Needed, 50,000 times a year: the half at z > 0 of a toy robot's left forearm, split at z = 0, with y toward the hand. A ball launcher inside, carried by the other half, fills x = ±27, y = 19 to 41, up to 11.6 mm from the seam. From there to y = 71 it keeps to x = −16 to 23 and within 7 mm of the seam, and leaves 5 mm free round (−17, 60). Its spring, 10.4 mm wide, runs on through the wrist along x = 0, z = 0, with the plunger in it. At the elbow a rounded collar enters. It has two bores along z at (−3.5, −3) and (−4.5, 9), 8.3 mm wide at z = 5 and opening outward by 1°, which hold the forearm. At the wrist a 63 mm cuff begins at y = 73.5. Its hook, 14 mm wide, has a stem up to z = 18 and a toe up to z = 20.4, whose catching face is at y = 70.9. A 4.5 mm ornamental hose arrives at (39, 36). A child may push the hand with 10 N, 140 mm from the elbow.

Looks set the full girth, to suit the round cuff; the launcher needs a shell only about 58 mm wide and 13.4 mm deep. The depth can't shrink that far at the ends, though: the hook's toe needs 20.4 + 1.8 = 22.2 mm at the wrist, and the collar, about 23 mm high under the shell's edge, needs about 25 mm at the elbow. The shell swells to about 67 mm wide and 34 mm deep, and narrows to under 60 mm at the cuff. It is 1.8 mm ABS, moulded with 1.5° of draft, with the core forming the inside.

Four 12 mm screws enter from this side in wells, so the other half shows none. Two of the well bosses also pass through the collar's bores and fix the forearm to the elbow. They start at 8.0 mm, so they slide in with little play. A 1 mm web between them comes within 0.05 mm of the collar's skin and takes up rocking.

The cuff needs no screw. The end wall has an opening 14.4 mm wide that reaches 18.2 mm from the seam, and also passes the launcher's spring with 2 mm to spare on each side. Its edge drops behind the hook's toe with 2.2 mm of overlap as the halves close. The hose gets a half socket on the seam. The round knob and the scored lines are styling.

CAD program (build123d, mm):

```python
"""Left forearm lower."""

import math
from bisect import bisect
from itertools import accumulate
from build123d import *

WALL, DRAFT, RIB_DRAFT = 1.8, 1.5, 0.6
LEAD_IN = 0.4  # chamfer of bores, spigots and shaft ends
SECTIONS = 30  # of a loft, evenly spaced
FAR = 90  # beyond any shell
SCREWS = {2.6: (2.1, 2.9, 5.4, 5.6, 5.2, 3.0, 8), 2.2: (1.75, 2.4, 4.7, 4.8, 4.4, 2.6, 6.5)}
SPIGOT_HIGH, WELL_WALL = 1.2, 1.3
CASE_SCREW = 12
PILOT_SLENDER = 11.3
FOREARM_X = 27  # its axis lies this far outside the elbow's
CUFF_Y = 78
SOCKET_D = 12.5
SOCKET_TIP = 8
HOSE_D = 4.5
EAR_THICK = 2.4
COLLAR = (((-16, -21.5, 21, 21, 21, 2.1), (2, -21.5, 24, 24, 24, 2.1), (15, -21.5, 19, 23.8, 23.8, 2.1, -0.12),
           (30, -18, 13.5, 20, 20, 2.1, -0.12)), (0, 16))
FOREARM = (((-23, -14, 16, 15, 15, 2), (-8, -26, 27, 26, 26, 2), (22, -33, 34, 34, 34, 2), (52, -33, 33, 33, 33, 2),
            (CUFF_Y - 4.7, -29.5, 29.5, 29.5, 29.5, 2)), (12, 2.5))
FOREARM_MOUTH = (((-45, 24), (-29, 23.5)), ((-26, 22), (-18, 14), (-12, 4), (-8, -8), (-2, -18), (0, -28)), ((-45, -28),))
FOREARM_SCORES = (((8, 68), (12, 54), (20, 44), (22, 28), (26, 12)), ((-21, 64), (-17, 52), (-17, 36), (-24, 27)))
FOREARM_SCREWS = ((-3.5, -3), (-4.5, 9), (20, 12), (-17, 60))
COLLAR_HOLE, COLLAR_HOLE_LOW, GRIP_RIB, GRIP_PLAY = 8.3, 5, 1, 0.05  # where the first two pass through the collar, and the ribs that grip it there
SLEEVE_DRAFT = 1
FOREARM_KNOB, FOREARM_SOCKET = (-31, 48), ((28, 42), (39, 36))
HOOK_WIDE = 14
HOOK_OUT = 18
LAUNCHER_EARS = ((-12, 49), (23.5, 27))


def mix(a, b, t):
    return [u + (v - u) * t for u, v in zip(a, b)]


def profile(rows, ends):
    """Evenly spaced rows, with the corners rounded. An end is open (0), or closed by a lip of that width."""
    rows = [(*r, 0)[:7] for r in rows]

    def closing(r, lip):
        across, back, front = (min(lip, 0.85 * size) for size in ((r[2] - r[1]) / 2, r[3], r[4]))
        return [(r[0], r[1] + across, r[2] - across, r[3] - back, r[4] - front, *r[5:])] if lip else []

    rows = closing(rows[0], ends[0]) + rows + closing(rows[-1], ends[1])
    knots = [rows[0], *(mix(a, b, 0.5) for a, b in zip(rows[1:-2], rows[2:-1])), rows[-1]]
    fine = [mix(mix(a, r, k / 40), mix(r, b, k / 40), k / 40) for a, r, b in zip(knots, rows[1:], knots[1:]) for k in range(40)] + [rows[-1]]
    run = [0, *accumulate(math.hypot(b[0] - a[0], math.dist(a[1:5], b[1:5]) / 2) for a, b in zip(fine, fine[1:]))]
    spots = [(bisect(run, s := run[-1] * k / SECTIONS) - 1, s) for k in range(SECTIONS)]
    return [mix(fine[i], fine[i + 1], (s - run[i]) / (run[i + 1] - run[i])) for i, s in spots] + [rows[-1]]


def sections(rows, ends, side, inset):
    """The curves across one half, inset from its outside, and leaning in from the parting by the draft."""
    rows, lean, steps = profile(rows, ends), math.tan(math.radians(DRAFT)), 14
    first, last = rows[0][0], rows[-1][0]
    grid = []
    for y, x0, x1, back, front, full, egg in rows:
        ring = []
        for k in range(steps + 1):
            c, s = math.cos(k * math.pi / steps), math.sin(k * math.pi / steps) * (k < steps)
            r = (abs(c) ** full + s ** full) ** (-1 / full)
            z = (front if side > 0 else back) * s * r * (1 + egg * c * r)
            ring.append(Vector((x0 + x1) / 2 + ((x1 - x0) / 2 - lean * z) * c * r, y + lean * z * (first + last - 2 * y) / (last - first), z))
        grid.append(ring)
    curves = []
    for i, ring in enumerate(grid):
        points, way = [], (i == len(grid) - 1) - (i == 0)
        for k, p in enumerate(ring):
            on, off = (grid[min(i + 1, len(grid) - 1)][k] - p), (p - grid[max(i - 1, 0)][k])
            along = on + off if way else on.normalized() * off.length + off.normalized() * on.length
            around = ring[k + 1] - ring[k - 1] if 0 < k < steps else Vector(0, 0, -1 if k else 1)
            closed = way and ends[way > 0]
            q = p - (Vector(0, way, 0) if closed else along.cross(around).normalized()) * inset
            if way:
                q = Vector(q.X, rows[i][0] + way * (inset * (-1 if closed else 0.3) - lean * q.Z), q.Z)
            points.append(Vector(q.X, q.Y, side * q.Z))
        rises = [points[1] - points[0], points[-2] - points[-1]]
        tangents = [Vector(0.15 * v.X, v.Y if way else 0.15 * v.Y, v.Z) * sign for v, sign in zip(rises, (1, -1))]
        curves.append(Edge.make_spline(points, tangents, parameters=list(range(steps + 1)), scale=False))
    return curves


def body(shape, side, inset=0.0):
    """The solid inside shape = (rows, ends): one half of it, or both for side 0."""
    halves = [sections(*shape, s, inset) for s in ((side,) if side else (1, -1))]
    skin = Shell.make_loft([Wire(curves) for curves in zip(*halves)])
    edges = skin.edges().sort_by(lambda e: abs((e @ 0.5).Z))
    sills = [Edge.make_line(e @ 0, e @ 1) for e in edges[2:]]
    faces = [Face(Wire([e, sill])) for e, sill in zip(edges[2:], sills)] + ([Face(Wire([*edges[:2], *sills]))] if side else [])
    return Solid(Shell([*skin.faces(), *faces])).fix()


def grown(outline, by):
    """The outline that lies further out by so much."""
    points = [Vector(p) for run in outline for p in run]
    turn = math.copysign(1, sum(a.cross(b).Z for a, b in zip(points, points[1:] + points[:1])))
    moved = []
    for before, p, after in zip(points[-1:] + points, points, points[1:] + points[:1]):
        a, b = ((v - u).normalized().cross(Vector(0, 0, turn)) for u, v in ((before, p), (p, after)))
        moved.append(tuple(p + (a + b) * (by / (1 + a.dot(b))))[:2])
    return [[moved.pop(0) for _ in run] for run in outline]


def wire(outline, z=0.0):
    runs, edges = [[(*p, z) for p in run] for run in outline], []
    if len(runs) == 1:
        return Wire([Edge.make_spline(runs[0], periodic=True)])
    for run, after in zip(runs, runs[1:] + runs[:1]):
        if len(run) > 1:
            edges.append(Edge.make_spline(run) if len(run) > 3 else Edge.make_three_point_arc(*run) if len(run) == 3 else Edge.make_line(*run))
        edges.append(Edge.make_line(run[-1], after[0]))
    return Wire(edges)


def score(run, wide=1.2):
    """The outline of a groove along a run of points."""
    points = [Vector(p) for p in run]
    across = [(b - a).normalized().cross(Vector(0, 0, wide / 2)) for a, b in zip(points[:1] + points, points[1:] + points[-1:])]
    return [[tuple(p + n * way)[:2] for p, n in zip(points, across)][::way] for way in (1, -1)]


def prism(outline, z0, z1, grow=0):
    """An outline at z0 carried to z1, opening by its draft."""
    return Solid.make_loft([wire(outline, z0), wire(grown(outline, abs(z1 - z0) * math.tan(math.radians(grow))), z1)], ruled=True)


def post(x, y, z0, z1, d, grow=RIB_DRAFT):
    """A boss or cored hole along z: d across at z0, opening by its draft toward z1."""
    high, at = abs(z1 - z0), Plane((x, y, z0), x_dir=(0.6, 0.8, 0), z_dir=(0, 0, z1 - z0))
    return Solid.make_cone(d / 2, d / 2 + high * math.tan(math.radians(grow)), high, at) if grow else Solid.make_cylinder(d / 2, high, at)


def slab(x0, x1, y0, y1, z0, z1, grow=RIB_DRAFT):
    """A rib or pocket along z: that rectangle at z0, opening by its draft toward z1."""
    (x0, x1), (y0, y1), g = sorted((x0, x1)), sorted((y0, y1)), abs(z1 - z0) * math.tan(math.radians(grow))
    near, far = ([(x0 - e, y0 - e, z), (x1 + e, y0 - e, z), (x1 + e, y1 + e, z), (x0 - e, y1 + e, z)] for e, z in ((0, z0), (g, z1)))
    sides = [[near[k - 1], near[k], far[k], far[k - 1]] for k in range(4)]
    return Solid(Shell([Face(Wire.make_polygon(corners)) for corners in (near, far, *sides)])).fix()


def rod(a, b, d, d_end=None):
    a, b = Vector(a), Vector(b)
    at = Plane(a, z_dir=b - a)
    return Solid.make_cone(d / 2, d_end / 2, (b - a).length, at) if d_end else Solid.make_cylinder(d / 2, (b - a).length, at)


def turned(points, side=0, angle=180):
    """Points (radius, y) revolved about y: all round, or so far into the half on that side."""
    return Solid.revolve(Face(Wire.make_polygon(points)), angle if side else 360, Axis((0, 0, 0), (0, -side or 1, 0)))


def spun(x, y, z, way, *points):
    """Points (radius, distance from z that way) revolved about the line along z through (x, y)."""
    at = Plane((x, y, z), x_dir=(0.6, 0.8, 0), z_dir=(0, 0, way))
    return Solid.revolve(Face(Wire.make_polygon([at.from_local_coords((r, 0, s)) for r, s in points])), 360, Axis((x, y, z), (0, 0, way)))


def nosed(x, y, z0, z1, d, grow=RIB_DRAFT):
    """A post whose end at z0 is chamfered."""
    r, high = d / 2, abs(z1 - z0)
    return spun(x, y, z0, math.copysign(1, z1 - z0), (0, 0), (r - LEAD_IN, 0), (r, LEAD_IN), (r + high * math.tan(math.radians(grow)), high), (0, high))


def union(first, *others):
    return first.fuse(*others) if others else first


def common(a, b):
    return Part((a & b).solids())


def dent(solid, side, *outlines, start=2):
    """What recesses take from a half body, down to the smaller body given."""
    return [prism(outline, side * start, side * 65, RIB_DRAFT) - solid for outline in outlines]


def height(solid, x, y):
    """The z at which a half body's skin lies over (x, y)."""
    return max((p.Z for p, _ in solid.find_intersection_points(Axis((x, y, 0), (0, 0, 1)))), key=abs)


def bosses(spots, side, heads, size=2.6):
    """What stands inside a half for its screws: wells on the side of the heads, bosses on the other."""
    _, _, well, boss, *_ = SCREWS[size]
    return [post(x, y, -side, side * FAR, well + 2 * WELL_WALL if side == heads else boss) for x, y in spots]


def pilot_hole(x, y, z0, z1, size=2.6, length=None):
    """For a screw of that length, from a boss's face at z0 to the wall at z1."""
    pilot, clear, *_, usual = SCREWS[size]
    step, lean, mouth = (length or usual) - usual, math.tan(math.radians(RIB_DRAFT)), pilot / 2 + 0.05
    deep = min(abs(z1 - z0), step + PILOT_SLENDER * pilot, PILOT_SLENDER * clear)
    return spun(x, y, z0, math.copysign(1, z1 - z0), (0, -0.1), (clear / 2 + (step + 0.15) * lean, -0.1), (clear / 2, step + 0.05),
                (mouth, step + LEAD_IN), (mouth - (deep - step - LEAD_IN) * lean, deep), (0, deep))


def screw_fittings(spots, side, heads, room, size=2.6, length=None):
    """Spigots and pilot holes, or wells and counterbores, in the piece being built."""
    _, clear, well, _, spigot, seat, _ = SCREWS[size]
    if side == heads:
        deep = SPIGOT_HIGH + 0.1
        holes = [spun(x, y, 0, side, (0, -1), (spigot / 2 + 0.1, -1), (spigot / 2 + 0.1, deep), (clear / 2 + 0.3, deep), (clear / 2, deep + 0.3), (clear / 2, seat + 1), (0, seat + 1))
                 .fuse(post(x, y, side * seat, side * FAR, well)) for x, y in spots]
    else:
        add([nosed(x, y, -side * SPIGOT_HIGH, side * 0.5, spigot, 0) for x, y in spots])
        holes = [pilot_hole(x, y, -side * SPIGOT_HIGH, side * max(abs(height(room, x, y)) - 1, SCREWS[size][6] - seat + 0.6), size, length) for x, y in spots]
    add(holes, mode=Mode.SUBTRACT)


def stud(x, y, z0, z1, size=2.2, deep=7, room=None, length=None):
    """A boss for a board or a case, with its face at z0, and its pilot hole: so deep, or to the wall of a room."""
    way = math.copysign(1, z1 - z0)
    return post(x, y, z0, z1, SCREWS[size][3] - 0.4), pilot_hole(x, y, z0, height(room, x, y) - way if room else z0 + way * deep, size, length)


def socket_at(a, b):
    """A hose socket from a to its mouth at b, along y."""
    a, b = Vector(a), Vector(b)
    return Pos(b) * Rot(0, 0, -math.degrees(math.atan2((b - a).X, (b - a).Y)))


def hose_socket(side):
    return turned([(0, -11), (SOCKET_D / 2 + 1, -11), (SOCKET_D / 2, -6), (SOCKET_TIP / 2, -0.2), (1, 0), (0, 0)], side)


def hose_hole(deep=14):
    return rod((0, 3, 0), (0, -deep, 0), HOSE_D + 0.1)


ON_COLLAR = Rot(0, 0, -90)
FOREARM_SOCKET_AT = socket_at(*FOREARM_SOCKET)
KNOB_ON_FOREARM = Pos(*FOREARM_KNOB) * Rot(0, 0, 90)


def forearm_ports(side):
    """The mouth for the collar, the window for the cuff's hooks, the hose and the knob's hollow."""
    return [prism(FOREARM_MOUTH, -side, side * 40, RIB_DRAFT), slab(-HOOK_WIDE / 2 - 0.2, HOOK_WIDE / 2 + 0.2, CUFF_Y - 9, CUFF_Y, side * (HOOK_OUT + 0.2), -side),
            FOREARM_SOCKET_AT * hose_hole(), KNOB_ON_FOREARM * turned([(0, -5), (4, -5), (4, 6), (0, 6)])]


def collar_grips(side, heads):
    """They fix the forearm on the collar: a web between two bosses bears on its skin, and crossed ribs fill its holes where the bosses are slim.."""
    spots, half, low = FOREARM_SCREWS[:2], GRIP_RIB / 2, side * COLLAR_HOLE_LOW
    (ax, ay), (bx, by) = spots
    skin = Pos(-FOREARM_X, 0) * ON_COLLAR * body(COLLAR, side, -GRIP_PLAY)
    web = slab((ax + bx) / 2 - half, (ax + bx) / 2 + half, ay, by, side * 12, side * FAR) - skin
    cross = union(*(Rot(0, 0, turn) * slab(-COLLAR_HOLE, COLLAR_HOLE, -half, half, low - side, side * FAR) for turn in (0, 90)))
    ribs = common(cross, nosed(0, 0, low, side * 40, COLLAR_HOLE - 3 * GRIP_PLAY, SLEEVE_DRAFT))
    return [web, *(Pos(x, y) * ribs for x, y in spots if side != heads)]


side = 1
heads = 1
launcher = False

room = body(FOREARM, side, WALL)
with BuildPart() as half:
    add(body(FOREARM, side))
    add(dent(body(FOREARM, side, 0.5), side, *(score(run) for run in FOREARM_SCORES)), mode=Mode.SUBTRACT)
    add([FOREARM_SOCKET_AT * hose_socket(side), KNOB_ON_FOREARM * turned([(0, -3), (11, -3), (10, 2.6), (6.4, 3), (6, 8), (1.5, 8.3), (0, 8.3)], side)])
    studs = [stud(x, y, side * EAR_THICK, side * FAR, 2.6, room=room) for x, y in LAUNCHER_EARS if launcher]
    add(room.cut(*bosses(FOREARM_SCREWS, side, heads), *collar_grips(side, heads), *(boss for boss, _ in studs)), mode=Mode.SUBTRACT)
    screw_fittings(FOREARM_SCREWS, side, heads, room, length=CASE_SCREW)
    add(forearm_ports(side) + [hole for _, hole in studs], mode=Mode.SUBTRACT)

result = half.part
```
